Design the rear closure of a harmonic gear reducer; 3,000 a year. Datum z = 0 is the rear face of the clamped gear rim, forward positive.

- The rim is 109.99 mm across and 3.3 mm thick. A bearing ring of equal diameter lies ahead of it. Centre both; stay behind z = 12 outside them.
- The host locates on your outside, 115 h7.
- Hold a 6002 bearing (32 mm outside) with its rear face at z = 2.5, and behind it a 20 × 30 × 5 shaft seal. Rearward thrust reaches 450 N.
- A pulley shoulder stands at z = -5; stay 0.5 mm short of it.
- On a 102 mm circle: twelve M4 bolts from 15° at 30° pitch, M3 button screws at 0° and 180° with heads 1.65 mm high kept below the surface, and 3 mm dowels at 90° and 270° reaching z = -3.2.
- Seal the rim with a 90 × 1.5 O-ring.
- A flexing diaphragm starts at z = 2.95, between 62 and 88 mm diameter. Inside it you have 60 mm diameter up to z = 20.

The plate has to centre four things on one axis: rim, bearing ring, shaft bearing and host. I make it in one piece of C45, forged with its hub and skirt so that little is turned away, then ground at the skirt, bearing seat and outside in one clamping, with its rear face on a magnetic chuck. The seat and the skirt both open forward, so the wheel reaches all three.

The skirt is 2.5 mm thick, which is what lies between 110 and 115 mm. It reaches 6.5 mm forward, over the whole rim and 3.2 mm of the bearing ring.

The plate is 4 mm thick. The 1.15 mm O-ring groove then leaves 2.85 mm, and the 1.9 mm screw recess leaves 2.1 mm under the head. It also ends 1 mm short of the pulley shoulder.

A 40 mm hub gives the bearing a 4 mm wall and stays well inside the 60 mm room. A 1.2 mm web separates seal and bearing and backs the bearing's outer ring. Dowel holes are 3.2 mm, so the dowels set the angle and leave centring to the skirt.

CAD program (build123d, mm):

```python
"""Input plate. Closes the rear. Its skirt centres the flexspline's rim and the outer ring; its hub holds the shaft's seal and rear bearing.
z = 0 is the plate's own rear face, so the brief's datum lies at z = 4 here; +z is forward in both."""

from math import cos, radians, sin, tan
from build123d import *

PILOT_PLAY = 0.01  # comes off the shaft of each pilot
BEARING_PLAY = 0.005
EDGE = 0.5  # chamfer of outside edges and lead-ins
BREAK = 0.3  # chamfer of small edges and hole mouths
POINT = 118  # drill point
BOLT_HOLE_D = 4.5
FLANGE_PCD, FLANGE_BOLTS = 102, 12
SCREW_HOLE_D = 3.4
PLATE_SCREWS = 2
PLATE_SINK_D = 6.2
PLATE_SINK = 1.9
DOWELS = 2
DOWEL_ANGLE = 90
DOWEL_SLIP_D = 3.2
BIG_RING, BIG_GROOVE_W, BIG_GROOVE = (90, 1.5), 2.5, 1.15
REAR_BEARING = (15, 32, 9)
SHAFT_SEAL = (20, 30, 5)
SEAL_SINK = 0.3
PLATE_D = 115  # h7
PLATE_BAND, PLATE_T, HUB_D, HUB_FOOT = 10.5, 4, 40, 2
WEB_D, WEB_T = 27, 1.2  # between seal and bearing
FLANGE_D = 110  # bore of the skirt
SEAL_SEAT = SHAFT_SEAL[2] + SEAL_SINK
REAR_AT = SEAL_SEAT + WEB_T
HUB_AT = REAR_AT + REAR_BEARING[2]
BIG_GROOVE_R = sum(BIG_RING) / 2


def ring_of(pcd, count, start=0.0):
    return [(pcd / 2 * cos(radians(start + 360 * k / count)), pcd / 2 * sin(radians(start + 360 * k / count))) for k in range(count)]


FLANGE_BOLT_XY = ring_of(FLANGE_PCD, FLANGE_BOLTS, 180 / FLANGE_BOLTS)
PLATE_SCREW_XY = ring_of(FLANGE_PCD, PLATE_SCREWS)
FLANGE_DOWEL_XY = ring_of(FLANGE_PCD, DOWELS, DOWEL_ANGLE)


def section(*corners):
    """Half a section as (radius, z), to revolve about z. A third number chamfers that corner, or rounds it if negative."""
    with BuildSketch() as sketch:
        Polygon(*[corner[:2] for corner in corners], align=None)
        for r, z, size in [corner for corner in corners if len(corner) == 3]:
            vertex = sketch.vertices().sort_by_distance((r, z, 0))[0]
            chamfer(vertex, size) if size > 0 else fillet(vertex, -size)
    return Plane.XZ * sketch.sketch


def bore(d, depth, mouth=0.0, drill_d=None, drilled=None):
    """A hole's solid from z = 0 down: its chamfered mouth, and the drilled end with its point under a thread or reamed length."""
    corners = [(0, 0), (d / 2 + mouth, 0), *([(d / 2, -mouth)] if mouth else []), (d / 2, -depth)]
    if drill_d:
        corners += [(drill_d / 2, -depth), (drill_d / 2, -drilled), (0, -drilled - drill_d / 2 / tan(radians(POINT / 2)))]
    else:
        corners += [(0, -depth)]
    with BuildPart() as hole:
        revolve(section(*corners), Axis.Z)
    return hole.part


def down(z, points):
    """Places for holes that go in from a face that looks forward (+z)."""
    return [Location((x, y, z)) for x, y in points]


def up(z, points):
    """Places for holes that go in from a face that looks rearward (-z)."""
    return [Location((x, y, z), (180, 0, 0)) for x, y in points]


def face_groove(r, width, z0, z1):
    return section((r - width / 2, z0), (r + width / 2, z0), (r + width / 2, z1), (r - width / 2, z1))


r, skirt, seat = (PLATE_D - PILOT_PLAY) / 2, FLANGE_D / 2, (REAR_BEARING[1] + BEARING_PLAY) / 2
with BuildPart() as plate:
    revolve(section((SHAFT_SEAL[1] / 2, 0, EDGE), (r, 0, EDGE), (r, PLATE_BAND, EDGE), (skirt, PLATE_BAND, EDGE),
                    (skirt, PLATE_T), (HUB_D / 2, PLATE_T, HUB_FOOT), (HUB_D / 2, HUB_AT, EDGE), (seat, HUB_AT, EDGE),
                    (seat, REAR_AT), (WEB_D / 2, REAR_AT), (WEB_D / 2, SEAL_SEAT), (SHAFT_SEAL[1] / 2, SEAL_SEAT)), Axis.Z)
    revolve(face_groove(BIG_GROOVE_R, BIG_GROOVE_W, PLATE_T - BIG_GROOVE, PLATE_T), Axis.Z, mode=Mode.SUBTRACT)
    with Locations(*up(0, FLANGE_BOLT_XY)):
        add(bore(BOLT_HOLE_D, PLATE_T, BREAK), mode=Mode.SUBTRACT)
    with Locations(*up(0, PLATE_SCREW_XY)):
        CounterBoreHole(SCREW_HOLE_D / 2, PLATE_SINK_D / 2, PLATE_SINK, PLATE_T)
    with Locations(*down(PLATE_T, FLANGE_DOWEL_XY)):
        add(bore(DOWEL_SLIP_D, PLATE_T, BREAK), mode=Mode.SUBTRACT)

result = plate.part
```
